Please design the vessel of a single-use 5 mL centrifuge tube, 5 million a year. All depths run down from its rim, which stops against the cap's roof.

The cap takes a right-hand male thread: 17.2 mm outside, 16.2 mm root, 30 degree flanks, 1.5 mm pitch, two starts, from 0.8 to 3.8 mm. Its plug is 3 mm long and 14.45 mm across the lip at 2.8 mm. It needs 0.18 mm of squeeze there and nowhere else. The skirt ends at 4.5 mm.

Racks have open holes of 17.2 to 17.5 mm, and the vessel must not fall through. Rotor adapters will be cut to fit and support it. It spins at 20,000 x g with 5 mL at 1.2 g/mL.

Limits: 70 mm long, 4 g, -80 to 110 °C. Contents and volume must be readable, even after ethanol wipes. A 71 mm pipette tip must reach the last drop.

Clear polypropylene bears the temperatures and ethanol, and injection moulding suits 5 million a year.

The barrel runs from 16.0 to 16.7 mm, which clears the smallest hole and gives 0.6 degrees of draft. A 19.4 mm flange catches the rack. Its top is 5 mm below the rim, 0.5 mm clear of the skirt.

A cone of 13.3 degrees a side gathers the last drop 61.5 mm below the rim, within the tip's reach. The walls are 1.3 mm in the barrel and 1.5 mm in the cone. Unsupported, the barrel would see about 31 MPa in the spin, at yield, so the adapter must fit closely.

The mouth is a 5 degree cone, 14.27 mm wide at the plug's lip. It clears the plug above, so only the lip is squeezed. One core forms mouth and rim without a parting line, and two slides form the thread.

Volume ticks are moulded on, 0.08 to 0.12 mm high, so wiping cannot remove them.

The part in CadQuery (millimetres):

```python
"""Tube, upright with z = 0 at the tip; the rim, from which the brief's depths run down, is at z = RIM."""

from math import cos, radians, sin, tan
import cadquery as cq

BARREL_D = 16.0  # at the cone
BARREL_TOP_D = 16.7
BARREL_TOP = 56.0
BARREL_WALL = 1.3
CONE_ANGLE = 13.3  # a side
CONE_WALL = 1.5
TIP_R = 3.0
KNEE_R = 6.0  # blend of cone and barrel
GATE_MARK_D = 1.2  # flat on the tip
FLANGE_D = 19.4
FLANGE_H = 2.0
EDGE_R = 0.2
CORNER_R = 0.3
DRAFT = 1.0
RIM = 63.0
NECK_D = 16.2  # root of the thread
THREAD_D = 17.2
PITCH, STARTS = 1.5, 2
FLANK_ANGLE = 30.0
PILOT_H = 0.8  # plain neck above the thread
MOUTH_D = 14.2  # at the foot of the mouth's cone
MOUTH_DEPTH = 3.2
MOUTH_ANGLE = 5.0  # a side: lead-in and draft; only the lip touches, so the whole plug can spring
FULL_ML = 5
BARREL_RELIEF, CONE_RELIEF = 0.08, 0.12  # lower on the barrel, which has little draft and must shrink clear of the cavity
TICK_SLOPE = 38.0  # of the flanks
TICK_H, WHOLE_TICK_H = 0.6, 0.8
SCALES = [  # ticks a millilitre, arc of a tick, arc of a whole millilitre's tick
    (5, (-40, -17), (-53, -17)),
    (2, (0, 21), (11, 41)),
]
LEAN = tan(radians(DRAFT))
KNEE = TIP_R - TIP_R / sin(radians(CONE_ANGLE)) + BARREL_D / 2 / tan(radians(CONE_ANGLE))
FLANGE_TOP = BARREL_TOP + FLANGE_H
LEAD = PITCH * STARTS
THREAD_TOP = RIM - PILOT_H
THREAD_FOOT = THREAD_TOP - LEAD
MOUTH_SLOPE = tan(radians(MOUTH_ANGLE))


def corners(section, *points):
    """The section's vertices at those points."""
    return [
        min(section.Vertices(), key=lambda v: (v.Center() - cq.Vector(x, 0, z)).Length)
        for x, z in points
    ]


def body_section(cone_inset, barrel_inset, top):
    """Half section of tip, cone and barrel, set in from the outside; the points of top lead from the barrel to the axis."""
    angle, tip_r, knee_r = radians(CONE_ANGLE), TIP_R - cone_inset, BARREL_D / 2 - barrel_inset
    middle = (radians(90) + angle) / 2
    cone_foot = (tip_r * cos(angle), TIP_R - tip_r * sin(angle))
    knee = (knee_r, cone_foot[1] + (knee_r - cone_foot[0]) / tan(angle))
    outline = (
        cq.Workplane("XZ")
        .moveTo(0, cone_inset)
        .threePointArc((tip_r * cos(middle), TIP_R - tip_r * sin(middle)), cone_foot)
        .polyline([knee, (BARREL_TOP_D / 2 - barrel_inset, BARREL_TOP), *top], includeCurrent=True)
        .close()
    )
    section = cq.Face.makeFromWires(outline.val())
    return section.fillet2D(KNEE_R - barrel_inset, corners(section, knee))


def bore():
    """The room inside the tube, with the conical mouth."""
    r = MOUTH_D / 2
    section = body_section(
        CONE_WALL, BARREL_WALL, [(r, RIM - MOUTH_DEPTH), (r + MOUTH_DEPTH * MOUTH_SLOPE, RIM), (0, RIM)]
    )
    return cq.Workplane("XZ").add(section).revolve(360, (0, 0, 0), (0, 1, 0))


def level(room, ml):
    """Height at which that much liquid stands in the room."""
    low, high = CONE_WALL, RIM
    while high - low > 0.01:
        z = (low + high) / 2
        below = cq.Workplane("XY").box(FLANGE_D, FLANGE_D, z, centered=(True, True, False))
        low, high = (z, high) if room.intersect(below).val().Volume() < ml * 1000 else (low, z)
    return z


def radius_at(section, z):
    """Radius of a half section at that height."""
    line = cq.Edge.makeLine(cq.Vector(0, 0, z), cq.Vector(FLANGE_D, 0, z))
    return line.intersect(section).BoundingBox().xmax


def scales(room):
    """The ticks of both scales. They are engraved in the mould, and stand just proud of the wall with sloping flanks."""
    outside = body_section(0, 0, [(0, BARREL_TOP)])
    ticks = cq.Workplane("XY")
    for per_ml, part_arc, whole_arc in SCALES:
        for n in range(1, FULL_ML * per_ml + 1):
            (start, end), height = (part_arc, TICK_H) if n % per_ml else (whole_arc, WHOLE_TICK_H)
            z = level(room, n / per_ml)
            relief = BARREL_RELIEF if z > KNEE else CONE_RELIEF
            flank = relief / tan(radians(TICK_SLOPE))
            foot, crest = height / 2 + flank, height / 2 - flank
            profile = [(-relief, -foot), (relief, -crest), (relief, crest), (-relief, foot)]
            tick = (
                cq.Workplane("XZ")
                .polyline([(radius_at(outside, z + up) + out, z + up) for out, up in profile])
                .close()
                .revolve(end - start, (0, 0, 0), (0, 1, 0))
                .rotate((0, 0, 0), (0, 0, 1), start - 90)
            )
            ticks.add(tick)
    return ticks


flange_r, neck_r, thread_r = FLANGE_D / 2, NECK_D / 2, THREAD_D / 2
flank = (thread_r - neck_r) * tan(radians(FLANK_ANGLE))
barrel_end, flange_edge = (BARREL_TOP_D / 2, BARREL_TOP), (flange_r - FLANGE_H * LEAN, BARREL_TOP)
neck_foot, rim_edge = (neck_r, FLANGE_TOP), (neck_r, RIM)
thread = [(neck_r, THREAD_FOOT - flank), (thread_r, THREAD_FOOT), (thread_r, THREAD_TOP), (neck_r, THREAD_TOP + flank)]
room = bore()

outside = body_section(0, 0, [flange_edge, (flange_r, FLANGE_TOP), neck_foot, *thread, rim_edge, (0, RIM)])
outside = outside.fillet2D(CORNER_R, corners(outside, barrel_end, neck_foot, thread[0], thread[-1]))
outside = outside.fillet2D(EDGE_R, corners(outside, flange_edge, rim_edge))
tube = cq.Workplane("XZ").add(outside).revolve(360, (0, 0, 0), (0, 1, 0))

# Gate mark
tube = tube.union(cq.Workplane("XY").circle(GATE_MARK_D / 2).extrude(EDGE_R, taper=-DRAFT))

tube = tube.union(scales(room)).cut(room)

# Inner edge of the rim
tube = tube.faces(">Z").edges(cq.selectors.RadiusNthSelector(0)).fillet(EDGE_R)

result = tube
```
